A lift carriage is open at the top, and fingers could get at the slide blocks and screws inside. Close it. The carriage rides up and down in front of a column, beside a patient.

Coordinates: x from the middle plane, y forward from the carriage plate's rear face.

- The side walls' outer faces are at x ±155, from y -21 to 119. They have M4 threads in their top edges at x ±149, y -11 and 29. The carriage plate, y 0 to 15, and a crossbeam, y 68 to 83, end level with these edges.
- Behind the carriage plate, the lid travels past two fixed rails, whose fronts are at y -12.5, and past a column that reaches x ±130 and forward to y -28. At the top of its travel the lid stands 26 mm above the column.
- Rail blocks reach x ±134. They lie behind the carriage plate, from y -25 to 0, with their tops 37 mm under the lid.

A therapist may lean a hand on the middle: take 300 N. The lid is wiped daily. We build 30 a year.

The lid rests on the side walls, the carriage plate and the crossbeam. In the middle it is 119 mm wide and 6 mm thick. Even if it spanned freely between the screw rows, 298 mm apart, a 300 N hand would make only 300 x 298 / 4 / 714 = 31 MPa and about 1 mm of sag. So 6 mm 5052 does without ribs or folds.

The aluminium's rear edge lies at y 0 between x ±136, which leaves 12.5 mm to the rails as the carriage passes them. Two ears run back to y -21 outside the column, and cover the side walls to their ends.

Between the ears the aluminium alone would leave a strip 28 mm deep open as far as the column, and fingers could reach the rail blocks 37 mm below. So a lip of 5 mm soft rubber, glued on top along the rear edge, reaches back to y -26 and is cut out 2 mm clear of the rails. The glue holds it on 15 mm of the lid and 6 mm of each ear; it ends at x ±142, clear of the screw heads, so the lid still comes off. The lip is a piece of its own, to be added to the parts list: 284 x 41 mm, cut from 5 mm sheet, with two notches in its rear edge, 24 mm wide and 15.5 mm deep, at x ±112. The program builds the aluminium alone, whose flat top takes the lip without any further feature. At the top of the travel fingers can still get under the lip from behind, over the column; as the carriage comes down, the blocks draw away from them and the rubber gives. The aluminium itself mustn't reach so far, or it could shear a finger on the column's top edge on its way down.

It overhangs the walls by 3 mm at the sides, so their top edges don't show, and ends level with them in front. Laser cutting makes the outline; a chamfer mill breaks the edges on both faces. The M4 screws are countersunk, so nothing catches a sleeve. Bare 5052 resists corrosion well, which suits the daily wiping.

The model, in OpenSCAD:

```openscad
// Box lid; the rubber lip glued on top is a piece of its own. The carriage plate's rear face, the brief's y 0, is at y = 423 here; z = 0 is the lid's underside.

$fn = 96;
eps = 0.01;

SIDES = [-1, 1];
CLEAR = 4.5;  // M4

MAST_FRONT = 378;
RAIL_PLATE_T = 15;
RAIL_SEAT = MAST_FRONT + RAIL_PLATE_T;
LM_X = 112;
BLOCK = [44, 77.5, 30];
BOX_X = 155;
BOX_REAR = 402;
BOX_SIDE_T = 12;
LID_T = 6;
CARRIAGE_Y = RAIL_SEAT + BLOCK[2];
BOX_FRONT = 542;
LID_SCREW_Y = [412, 452];

LID_SCREWS = [for (y = LID_SCREW_Y, s = SIDES) [s * (BOX_X - BOX_SIDE_T / 2), y]];

notch = LM_X + BLOCK[0] / 2 + 2;
corner_r = 3;

// A 90 degree cone from outer down to d, in a face at z = face.
module sink(d, outer, face) {
    deep = (outer - d) / 2;
    translate([0, 0, face - deep])
        cylinder(h = deep + eps, r1 = d / 2, r2 = outer / 2 + eps);
}

// Holes for ISO 10642 screws.
module countersunk(size, clear, face, points) {
    for (p = points)
        translate(p) {
            translate([0, 0, -eps])
                cylinder(h = face + 2 * eps, d = clear);
            sink(clear, 2.24 * size, face);
        }
}

// A rectangle, centred in x, from y0 to y1 with rounded corners.
module rounded(half_width, y0, y1, r) {
    offset(r = r)
        translate([-half_width + r, y0 + r])
            square([2 * (half_width - r), y1 - y0 - 2 * r]);
}

module outline() {
    difference() {
        rounded(BOX_X + 3, BOX_REAR, BOX_FRONT, corner_r);
        // runs out past the rear edge, so that only the notch's inner corners are round
        rounded(notch, BOX_REAR - 10, CARRIAGE_Y, corner_r);
    }
}

module lid() {
    difference() {
        linear_extrude(LID_T) outline();
        countersunk(4, CLEAR, LID_T, LID_SCREWS);
    }
}

lid();
```
